- Turns a robot's forearm about its upright elbow axle, 90° to each side of straight.
- Axle: 3 mm steel. Heights count from the top of a 7 mm PTFE washer on that axle, which carries the forearm's weight of about 2 N.
- Driving gear: 32 teeth, module 0.5, 20° pressure angle, 21 mm behind the axle when the arm is straight. Its teeth stand 1.5 to 4.5 mm up.
- The forearm's underside is at 4.5 mm. Below that, its end face stands 8 mm in front of the axle.
- The surrounding arm leaves a radius of 14 mm.
- Torque up to 0.22 N m, which must reach the forearm.
- Yearly need: 1.

Centres of 21 mm with a 32-tooth gear give 52 teeth and a 13 mm pitch radius; the tips reach 13.5, inside the 14 allowed. The teeth match the driver's 3 mm.

The tooth force is 0.22/0.013 = 17 N, or 17/(0.5 × 3 × 0.41) = 28 MPa at the root, which is light for brass.

To pass the torque on, I cut the front off along a flat 7.98 mm from the axis. It lies against the forearm's end face with 0.02 mm to spare, so the gear can't turn in the forearm, and glue only keeps it in place. The flat leaves about 250° of teeth, and the swing uses 180°.

Underneath, a hub 7 mm across and 1.5 high stands on the washer and lifts the teeth to the driver's level. The bore is 3.05 and runs through both. The piece is turned on a stub of bar, its flat is milled there, and it is parted off and hobbed.

The model, in build123d:

```python
"""Elbow sector. Its flat lies against the forearm's end, and its hub stands on the thrust washer.
z = 0 is the underside of the teeth, 1.5 above the washer's top; x points along the forearm."""

from math import acos, cos, pi, radians, sin, tan
from build123d import *

FORE_L = 103  # elbow to wrist
M = 0.5
PRESSURE = 20
AXLE = 3
FIT = 0.05
FACE = 3
ARM_H = 48
EAR = 2.2
ELBOW_SECTOR = 52
ELBOW_HUB = 7
ELBOW_WASHER = 0.5
IDLER_Z = -19.8
FORE_W = 35
FORE_START = 8
SECTOR_FLAT = FORE_START - 0.02
CUT = Mode.SUBTRACT
UP = (Align.CENTER, Align.CENTER, Align.MIN)


def block(xs, ys, zs, mode=Mode.ADD):
    with Locations(tuple(sum(span) / 2 for span in (xs, ys, zs))):
        Box(*(abs(b - a) for a, b in (xs, ys, zs)), mode=mode)


def both(half):
    return -half, half


def rounds(axis, spots, span, d, mode=Mode.ADD):
    """Bosses or holes along an axis, at the spots (the other two coordinates, in the order x, y, z)."""
    k = "xyz".index(axis)
    with Locations(*[Plane((*spot[:k], min(span), *spot[k:]), z_dir=[float(i == k) for i in range(3)]) for spot in spots]):
        Cylinder(d / 2, abs(span[1] - span[0]), align=UP, mode=mode)


def prism(axis, outline, span, mode=Mode.ADD):
    """An outline (points or a sketch, in the other two coordinates) extruded along an axis."""
    plane = {"x": Plane.YZ.offset(min(span)), "y": Plane.XZ.offset(-max(span)), "z": Plane.XY.offset(min(span))}[axis]
    faces = [Face(Wire.make_polygon(outline))] if isinstance(outline, list) else outline.faces()
    extrude([plane * face for face in faces], abs(span[1] - span[0]), dir=plane.z_dir, mode=mode)


def lead_in(axis, spots, mouth, way, d, size=0.3):
    """Chamfers the mouths of holes of diameter d that run from mouth along +axis (way 1) or -axis (way -1)."""
    k = "xyz".index(axis)
    with Locations(*[Plane((*spot[:k], mouth, *spot[k:]), z_dir=[way * float(i == k) for i in range(3)]) for spot in spots]):
        Cone(d / 2 + size, d / 2 - 0.1, size + 0.1, align=UP, mode=CUT)


def bores(axis, spots, span, d):
    """Through holes with a lead-in at the span's first end."""
    rounds(axis, spots, span, d, CUT)
    lead_in(axis, spots, span[0], 1 if span[1] > span[0] else -1, d)


def polar(r, angle):
    return r * cos(angle), r * sin(angle)


def involute(angle):
    return tan(angle) - angle


def half_tooth(teeth, r, m=M, backlash=0.0):
    """Half the angle of a tooth at radius r."""
    base = m * teeth / 2 * cos(radians(PRESSURE))
    return (pi / 2 - backlash / m) / teeth + involute(radians(PRESSURE)) - involute(acos(min(1, base / r)))


def spur_outline(teeth, m=M, backlash=0.06, above=1.0, below=1.25, turn=0.0, some=None):
    """Involute teeth, above and below the pitch circle by so many modules. some: only these teeth, closed through the axis."""
    r = m * teeth / 2
    tip, root = r + above * m, r - below * m
    start = max(r * cos(radians(PRESSURE)), root)
    edges, corners = [], []
    for k in some or range(teeth):
        at = lambda radius, side: polar(radius, 2 * pi * (k + turn) / teeth + side * half_tooth(teeth, radius, m, backlash))
        for side in (-1, 1):
            edges.append(Edge.make_three_point_arc(at(start, side), at(0.6 * start + 0.4 * tip, side), at(tip, side)))
            if start > root:
                edges.append(Edge.make_line(at(root, side), at(start, side)))
        edges.append(Edge.make_line(at(tip, -1), at(tip, 1)))
        corners += [at(root, -1), at(root, 1)]
    corners += [(0, 0), (0, 0), corners[0]] if some else [corners[0]]
    edges += [Edge.make_line(a, b) for a, b in zip(corners[1::2], corners[2::2])]
    return Face(Wire(edges))


low = EAR + ELBOW_WASHER - ARM_H / 2 - IDLER_Z
with BuildPart() as part:
    prism("z", spur_outline(ELBOW_SECTOR), (0, FACE))
    rounds("z", [(0, 0)], (low, 0), ELBOW_HUB)
    block((SECTOR_FLAT, FORE_L), both(FORE_W), (0, FACE), CUT)
    bores("z", [(0, 0)], (FACE, low), AXLE + FIT)

result = part.part
```
